Two of these side plates form the backbone of a grab's tine. From the pivot, outward and upward, each takes a 45 mm hub spigot at (0, 0) and a 35 mm pin collar at (118.4, -291). A 6 mm shell lies along an arc of 190 mm radius round (-127, -210), from 52 to -78 degrees, and is 156 mm wide at its lower end. A 15 mm tip carries on from there along the tangent, flush inside. A guard wall joins (166, -45) to (182, -210). With the tine open, a fixed 40 mm collar stands at (87, -27). The cylinder pushes the pair with 43 kN, and a stone can load the tip with up to 16.9 kN, when the tine is about 45 degrees open, 64 mm beyond the shell's end. The shut grab parks on these plates. 1,200 a year.

The outline follows the load from pin to tip, and a laser cuts that curve without tooling. I use 5 mm S355. At the shell's end each rib is 38 mm deep. Two ribs with the shell have a section modulus of about 5,100 mm³, so the stone gives 16.9 kN x 64 mm / 5,100 = 212 MPa, of 355.

The ribs run on under the tip for 36 mm in a stepped seat, and taper there to a 5 mm toe. The toe is sharp, and I accept a local stress peak there. The back is an arc of 229 mm radius that comes down to -435, about 15 mm below the tip, so the parked grab rests on the ribs. It also leaves 25 mm of plate outside the pin collar's hole. A round notch of 38 mm radius passes the fixed collar with about 14 mm to spare. Both holes have 0.2 mm of gap all round for welding.

The model, in FreeCAD:

```python
"""Rib."""

import FreeCAD as App
import Part
from FreeCAD import Vector
from math import cos, radians, sin, sqrt, tan

UPPER_PIN = (58, 70)  # from the pivot, outward and upward, as are all pairs on hood and tine
SHUT_LENGTH, SHUT_TILT = 366, 9.5  # the cylinder from pin to pin, and its lean from plumb
ROD_PIN = (UPPER_PIN[0] + SHUT_LENGTH * sin(radians(SHUT_TILT)), UPPER_PIN[1] - SHUT_LENGTH * cos(radians(SHUT_TILT)))
WELD_GAP = 0.2  # round a piece that is set into a cut hole for welding
RIB_T = 5
SHELL_CENTRE, SHELL_R, SHELL_T = (-127, -210), 184, 6
SHELL_FROM, SHELL_TO = 52, -78  # degrees round its centre
TIP_T = 15
TIP_SEAT = 36
RIB_KNEE = (38, 20)  # out from the shell's inner face and ahead of the tip's seam: the rib is deep there, and tapers to its toe
GUARD_TOP, GUARD_BOTTOM = (166, -45), (182, -210)
RIB_SOLE, RIB_BACK_R = (-47, -435), 229  # the ribs run out low, to back the tip against a stall
RIB_NOTCH = (69, -69, 38)  # clears the upper collars when the tine is open
RIB_LOBE_R, RIB_LOBE_FROM, RIB_LOBE_TO = 33, 25, 200
HUB_SPIGOT = 45
LOWER = dict(d=35)


def polar(r, angle, centre=(0, 0)):
    return centre[0] + r * cos(radians(angle)), centre[1] + r * sin(radians(angle))


def arc(start, middle, end):
    return Part.Arc(Vector(*start), Vector(*middle), Vector(*end)).toShape()


def centre_arc(centre, r, start, end):
    return arc(polar(r, start, centre), polar(r, (start + end) / 2, centre), polar(r, end, centre))


def lines(*points):
    return Part.makePolygon([Vector(*p) for p in points]).Edges


def rounded(*corners):
    """A chain of lines through (x, y) and (x, y, radius) corners."""
    points = [Vector(*c[:2]) for c in corners]
    edges, start = [], points[0]
    for i in range(1, len(corners) - 1):
        corner = points[i]
        if len(corners[i]) == 2:
            edges.append(Part.makeLine(start, corner))
            start = corner
            continue
        r = corners[i][2]
        back = (points[i - 1] - corner).normalize()
        ahead = (points[i + 1] - corner).normalize()
        half = back.getAngle(ahead) / 2
        first = corner + back * (r / tan(half))
        last = corner + ahead * (r / tan(half))
        middle = corner + (back + ahead).normalize() * (r / sin(half) - r)
        edges.append(Part.makeLine(start, first))
        edges.append(Part.Arc(first, middle, last).toShape())
        start = last
    edges.append(Part.makeLine(start, points[-1]))
    return edges


def on_shell(out, angle, ahead=0):
    """A point that lies so far outside the shell's inner face at that angle, and so far ahead along its tangent."""
    return polar(ahead, angle - 90, polar(SHELL_R + out, angle, SHELL_CENTRE))


def rib_outline():
    toe, knee = on_shell(TIP_T + RIB_T, SHELL_TO, TIP_SEAT), on_shell(RIB_KNEE[0], SHELL_TO, RIB_KNEE[1])
    edges = [centre_arc((0, 0), RIB_LOBE_R, RIB_LOBE_FROM, RIB_LOBE_TO)]
    edges += lines(polar(RIB_LOBE_R, RIB_LOBE_TO), on_shell(SHELL_T, SHELL_FROM))
    edges.append(centre_arc(SHELL_CENTRE, SHELL_R + SHELL_T, SHELL_FROM, SHELL_TO))
    edges += lines(on_shell(SHELL_T, SHELL_TO), on_shell(TIP_T, SHELL_TO), on_shell(TIP_T, SHELL_TO, TIP_SEAT), toe, knee, RIB_SOLE)  # the tip's seat

    # the back bulges outward, down and away from the shell
    sole, guard = Vector(*RIB_SOLE), Vector(*GUARD_BOTTOM)
    chord = guard - sole
    sagitta = RIB_BACK_R - sqrt(RIB_BACK_R**2 - (chord.Length / 2) ** 2)
    outward = Vector(chord.y, -chord.x, 0).normalize()
    edges.append(Part.Arc(sole, (sole + guard) * 0.5 + outward * sagitta, guard).toShape())

    edges += rounded(GUARD_BOTTOM, GUARD_TOP, RIB_NOTCH, polar(RIB_LOBE_R, RIB_LOBE_FROM))
    return Part.Face(Part.Wire(edges))


rib = rib_outline().extrude(Vector(0, 0, RIB_T))
rib = rib.cut(Part.makeCylinder(HUB_SPIGOT / 2 + WELD_GAP, RIB_T + 2, Vector(0, 0, -1)))
rib = rib.cut(Part.makeCylinder(LOWER["d"] / 2 + WELD_GAP, RIB_T + 2, Vector(*ROD_PIN, -1)))

result = rib
Part.show(result)
```
